- The pivot between an actuator's rod and the crank that swings a robotic thumb. It is fitted last, and must come out again for repair.
- Datum: the crank's lower face; the axis is upright.
- The crank is 12.5 mm tall with a slot from 5.3 to 10.7 mm. Its bore is 2.51 mm, opened to an M3 thread over the lowest 3.3 mm.
- In the slot sits a bronze eye, 5.2 mm wide, with a 2.53 mm bore. It pushes and pulls with 150 N while the crank turns 75 degrees.
- The only way in is from below, through a 3.4 mm hole in a fixed bracket. Nothing may stand out of the crank, because the bracket's arms pass 0.1 mm above and below it.
- Yearly need: 1,000.

A plain pressed pin couldn't be withdrawn through the bracket, so pin and fastener are one piece: an M3 set screw with a long ground end. The M3 thread passes the 3.4 mm hole, and a 1.5 mm hexagon socket replaces a head.

It is 12.4 mm long, 0.1 mm less than the crank's height, so it has room inside both faces. Nothing stops it there, though: the crank's thread runs 0.8 mm past the screw's, and 0.2 mm too deep the point jams against the bracket's upper arm. So turn it in until the point touches that arm, then back by a third of a turn, 0.17 mm, before the threadlocker sets; both ends then lie inside. The lowest 3.3 mm hold the thread and its relief. Above them the pin is 2.5 mm in diameter and located in the crank on both sides of the slot.

The eye bends it with about 105 N mm. A 2.5 mm section has 1.53 mm³, so the stress is 68 MPa. Wear decides the material rather than strength: 420 stainless, turned, hardened to 48 HRC and then ground for the bronze eye.

A chamfered point finds the eye and the far bore blind. Threadlocker holds the screw and still lets it out.

The part in FreeCAD (millimetres):

```python
"""Crank screw. An M3 set screw whose long plain end is the pin of the swing eye; its socket opens on Z 0."""

import math

import FreeCAD as App
import Part
from FreeCAD import Vector

SMALL_PIN = 2.5
LEAD_IN = 0.3  # chamfer at the thread's start; the point's is twice this
ROD_THREAD_D = 3
SWIVEL_Z = (57, 69.5)
CRANK_THREAD, CRANK_RELIEF, CRANK_SOCKET = 3.3, 0.8, (1.5, 1.4, 1.7)  # the crank screw's thread with its relief; its key, and the depths of socket and pilot hole
CRANK_SCREW_LENGTH = SWIVEL_Z[1] - SWIVEL_Z[0] - 0.1

r, pin, (key, depth, pilot) = ROD_THREAD_D / 2, SMALL_PIN / 2, CRANK_SOCKET
relief = [(r, CRANK_THREAD - CRANK_RELIEF), (r - 0.35, CRANK_THREAD - CRANK_RELIEF), (r - 0.35, CRANK_THREAD), (pin, CRANK_THREAD)]
point = [(pin, CRANK_SCREW_LENGTH - 2 * LEAD_IN), (pin - 2 * LEAD_IN, CRANK_SCREW_LENGTH), (0, CRANK_SCREW_LENGTH)]
profile = [(0, pilot + 0.3 * key), (key / 2 - 0.01, pilot), (key / 2 - 0.01, 0), (r - LEAD_IN, 0), (r, LEAD_IN), *relief, *point]
outline = Part.makePolygon([Vector(x, 0, z) for x, z in profile + profile[:1]])
screw = Part.Face(outline).revolve(Vector(0, 0, 0), Vector(0, 0, 1), 360)

corner = key / 2 / math.cos(math.radians(30))
hexagon = Part.makePolygon([
    Vector(corner * math.cos(math.radians(60 * (i % 6))), corner * math.sin(math.radians(60 * (i % 6))), 0)
    for i in range(7)
])
socket = Part.Face(hexagon).extrude(Vector(0, 0, depth))
screw = screw.cut(socket)

result = screw
Part.show(result)
```
